- Carries two swinging blades on a drone's rotor shaft.
- Datum: rotor axis, z up from the arm's rim.
- Shaft end: 1.35 mm across before a knurl adds about 0.1 mm, from a shoulder at z 12.4 to its tip at z 16.1; a press fit must drive the hub.
- Below: the pod's roof, at z 12.4 in the middle, with a rim up to z 13.5.
- Blades: roots 2.8 mm thick, centred at z 18.0, with 2.25 mm holes 6.5 mm either side of the axis. Each root must swing freely at least 100° both ways.
- Above: a plate that closes over the blades at z 19.6, held by one 1.4 x 4 mm screw through 1.0 mm of plate. Its underside has a socket over each blade's hole, 2.12 mm across and 1.25 mm deep.
- At 7,600 rpm each blade pulls outward with about 8 N; drive torque 4.7 mN m.
- 800,000 needed yearly.

One ABS moulding combines shaft seat, blade pins and screw boss, so no loose pins need handling.

The bar is 19.6 x 6.6 mm and 1.2 mm thick. Its top at z 16.4 leaves 0.2 mm under each blade root. The 2 mm pins run on past the blades and into the plate. Held at its foot, a pin bends with 8 N x 1.6 mm / 0.785 mm³ = 16 MPa, which ABS carries; the plate backs up its tip if a crash bends it.

The middle boss is 4.2 mm across, slim enough for the roots to swing about 120° before they touch it. It rises to the plate, so the screw clamps plate to boss and never pinches the blades. Downward it ends at z 12.8, inside the rim of the pod's roof.

The shaft's bore is 1.33 mm, 0.02 mm under the shaft before knurling, with a lead-in; the knurl bites into the ABS. It meets the screw's pilot from above, and the screw's tip stops 0.5 mm short of the shaft.

The part in OpenSCAD (millimetres):

```openscad
// Propeller hub.

$fn = 96;

DRAFT = 1.0;
RIB_DRAFT = 0.55;
PILOT_D = 1.1;
SHAFT_L = 16.0;
SHAFT_Z = 0.1;
NECK_D = 1.35;
KNURL_PRESS = 0.02;
HUB_L = 19.6;
HUB_W = 6.6;
HUB_FOOT_Z = 12.8;
HUB_Z = 15.2;
HUB_T = 1.2;
HUB_BOSS_D = 4.2;
HUB_FILLET = 0.4;
PIN_X = 6.5;
PIN_D = 2.0;
BLADE_Z = 18.0;
BLADE_ROOT_T = 2.8;
BLADE_PLAY = 0.2;
PLATE_Z = BLADE_Z + BLADE_ROOT_T / 2 + BLADE_PLAY;
eps = 0.01;

// A round boss or core pin of diameter d at z0, which narrows toward z1.
module post(d, z0, z1, draft = RIB_DRAFT) {
    height = abs(z1 - z0);
    translate([0, 0, z0])
        mirror([0, 0, z1 < z0 ? 1 : 0])
            cylinder(h = height, r1 = d / 2, r2 = d / 2 - height * tan(draft));
}

// One round end of the hub plate, with its lower edge filleted.
module plate_end() {
    r = HUB_W / 2;
    f = HUB_FILLET;
    rotate_extrude()
        polygon(concat(
            [[0, 0]],
            [for (i = [0:16]) let (a = -90 + i * 90 / 16)
                [r - f + f * cos(a), f + f * sin(a)]],
            [[r, HUB_T], [0, HUB_T]]
        ));
}

module plate() {
    x = (HUB_L - HUB_W) / 2;
    translate([0, 0, HUB_Z])
        hull()
            for (side = [-1, 1])
                translate([side * x, 0, 0])
                    plate_end();
}

// A drafted pin with a chamfered tip.
module pin() {
    z0 = HUB_Z + 0.5;
    z1 = PLATE_Z + 0.85;
    z2 = PLATE_Z + 1.15;
    r0 = (PIN_D + 0.04) / 2;
    r1 = (PIN_D - 0.06) / 2;
    rotate_extrude()
        polygon([
            [0, z0],
            [r0, z0],
            [r0 - (z1 - z0) * tan(RIB_DRAFT), z1],
            [r1, z1],
            [r1 - (z2 - z1), z2],
            [0, z2]
        ]);
}

difference() {
    union() {
        plate();
        for (end = [HUB_FOOT_Z, PLATE_Z])
            post(HUB_BOSS_D, HUB_Z + 0.5, end, DRAFT);
        for (x = [PIN_X, -PIN_X])
            translate([x, 0, 0])
                pin();
    }
    post(NECK_D - KNURL_PRESS, HUB_FOOT_Z - eps, SHAFT_Z + SHAFT_L, 0);
    post(NECK_D + 0.6, HUB_FOOT_Z - 0.05, HUB_FOOT_Z + 0.35, 45);
    post(PILOT_D + 0.06, PLATE_Z + 1, HUB_Z);
}
```
